- 400,000 a year, two in each 15 mm stepper motor.
- Job: closes the open end of a stator shell and supplies the second set of five poles round the rotor.
- Datum: the shell's axis and rim; angles anticlockwise from the terminals, looking into the rim.
- Shell: 14.00 mm inside, with a notch 3 mm wide and 0.6 mm deep in the rim at 180°. Its own five tapered poles stand at 9° and every 72°.
- Coil former: ends 0.5 mm below the rim; its bore is 8.5 mm, with a 0.3 mm chamfer at the edge.
- Terminal block: its inner face is a flat 6.0 mm from the axis at 0°, level with the rim.
- Rotor: magnet 7 mm across, air gap 0.2 mm.
- A second shell with the same piece lies face to face on this one, turned over about the terminal direction. The two must centre on each other and not turn.

The piece has only 0.5 mm between the coil former and the rim, so it is a stamped disc of 0.5 mm soft, zinc-coated steel with its poles raised from the bore.

- The disc is 14.04 mm across, 0.04 mm tight in the shell, which holds it and closes the magnetic path.
- Five claws stand midway between the shell's poles and curve to a 3.7 mm radius for the 0.2 mm gap. They taper from 2.4 to 0.8 mm, so the two sets interleave.
- A lug 2.9 mm wide enters the shell's notch and fixes the angle.
- The edge is cut flat at 5.9 mm, 0.1 mm clear of the terminal block.
- A half-sheared pip, 0.98 mm across and 0.3 mm high, stands 5.95 mm from the axis, with a 1 mm hole opposite. When two of these pieces meet, each pip enters the other's hole. That centres and keys them without another part, and one tool set makes both.

CAD program (OpenSCAD, mm):

```openscad
// Inner yoke. z = 0 is the shell's rim and z runs into the shell; x points to the terminals.
// Angles here therefore run clockwise for someone who looks into the rim.

$fn = 96;

CAN_D = 15;
IRON = 0.5;
CLAWS = 5;
STEP_ANGLE = 18;
STATOR_R = 3.7;
CLAW_BEND_R = 0.4;
CLAW_ROOT = 2.4;
CLAW_TIP = 0.8;
CLAW_H = 3.5;
RELIEF_R = 4.9;
YOKE_D = 14.04;
YOKE_FLAT = 5.9;
LUG_R = 7.35;
LUG_W = 2.9;
PIP_D = 1;
PIP_H = 0.3;
PIP_Y = 5.95;
PIP_PLAY = 0.02;
CAN_PHASE = STEP_ANGLE / 2;  // like halves, back to back, stand one step apart
YOKE_PHASE = CAN_PHASE + 180 / CLAWS;
eps = 0.01;

// A tapered pole claw, as seen from the rotor
module claw_outline() {
    polygon([
        [-CLAW_ROOT / 2, -eps],
        [CLAW_ROOT / 2, -eps],
        [CLAW_ROOT / 2, CLAW_BEND_R + IRON],
        [CLAW_TIP / 2, CLAW_H],
        [-CLAW_TIP / 2, CLAW_H],
        [-CLAW_ROOT / 2, CLAW_BEND_R + IRON]
    ]);
}

// The bent sheet in section: up the bore and out along the yoke
module claw_section() {
    outer_r = CLAW_BEND_R + IRON;
    bend = [STATOR_R + outer_r, outer_r];
    polygon(concat(
        [[STATOR_R, CLAW_H + 1]],
        [for (a = [180 : 3.75 : 270]) bend + outer_r * [cos(a), sin(a)]],
        [[CAN_D / 2, 0], [CAN_D / 2, IRON]],
        [for (a = [270 : -3.75 : 180]) bend + CLAW_BEND_R * [cos(a), sin(a)]],
        [[STATOR_R + IRON, CLAW_H + 1]]
    ));
}

// Five claws, raised from the rim of a yoke's bore and curved to it
module claw_ring(phase) {
    for (i = [0 : CLAWS - 1])
        rotate([0, 0, phase + i * 360 / CLAWS])
            intersection() {
                rotate_extrude() claw_section();
                rotate([90, 0, 90])
                    linear_extrude(RELIEF_R + 0.1) claw_outline();
            }
}

// its lug shows in the cans' seam
module yoke_outline() {
    difference() {
        union() {
            circle(d = YOKE_D);
            translate([-LUG_R, -LUG_W / 2]) square([LUG_R, LUG_W]);
        }
        translate([YOKE_FLAT, -CAN_D / 2]) square(CAN_D);
        circle(RELIEF_R);
        translate([0, -PIP_Y]) circle(d = PIP_D);
    }
}

module yoke() {
    difference() {
        union() {
            linear_extrude(IRON) yoke_outline();
            claw_ring(-YOKE_PHASE);
        }
        translate([0, PIP_Y, IRON - PIP_H])
            cylinder(d = PIP_D - PIP_PLAY, h = PIP_H + eps);
    }
    // a half-sheared pip enters the other yoke's hole: it centres the halves and keeps them one step apart
    translate([0, PIP_Y, -PIP_H])
        cylinder(d = PIP_D - PIP_PLAY, h = PIP_H + eps);
}

yoke();
```
